We set the focus of a laser module by moving the fibre, then fix it for good. Your piece joins the fibre's holder to the optics block.

Measure along the axis from the block's front face, a 6.0 mm square of stainless steel. The holder is a stainless spigot of 3.45 diameter whose end stands 0.7 in front of the face; it moves 0.3 either way. Sideways, holder and joining piece move together on the face. The holder's 5.6 flange begins at 5.9, and the joint between it and your piece must stay reachable. Once fixed, the unit goes into a housing whose wall begins at 4.85. A latch arm swings past 2.3 from the axis.

The joint must not drift between 0 and 70 °C. 100,000 a year.

Focus needs movement along the axis and alignment needs movement across it. A plain ring gives both: it slides on the spigot and its end slides on the block's face. Laser weld spots then fix each joint, and steel to steel does not creep as glue might.

It is turned from stainless 304. The welding face is cut in the same setting as the bore, so that it is square to it.

The bore is 3.5, which leaves the spigot 0.05 of play. The outside is 4.4, a wall of 0.45, and clears the latch arm by 0.1. At 3.5 long it covers 2.8 of the spigot, and still 2.5 with the holder drawn fully forward. It ends 2.4 short of the holder's flange, which leaves the front joint open to the welding laser, and 1.35 short of the housing wall. The outer front edge has a 0.15 chamfer.

CAD program (FreeCAD, mm):

```python
"""Focus collar."""

import FreeCAD as App
import Part
from FreeCAD import Vector

COLLAR_D, COLLAR_BORE, COLLAR_L = 4.4, 3.5, 3.5
EDGE = 0.15

collar = Part.makeCylinder(COLLAR_D / 2, COLLAR_L)
top_edges = [e for e in collar.Edges if e.CenterOfMass.z > COLLAR_L - EDGE]
collar = collar.makeChamfer(EDGE, top_edges)

bore = Part.makeCylinder(COLLAR_BORE / 2, COLLAR_L + 2, Vector(0, 0, -1))
result = collar.cut(bore)

Part.show(result)
```
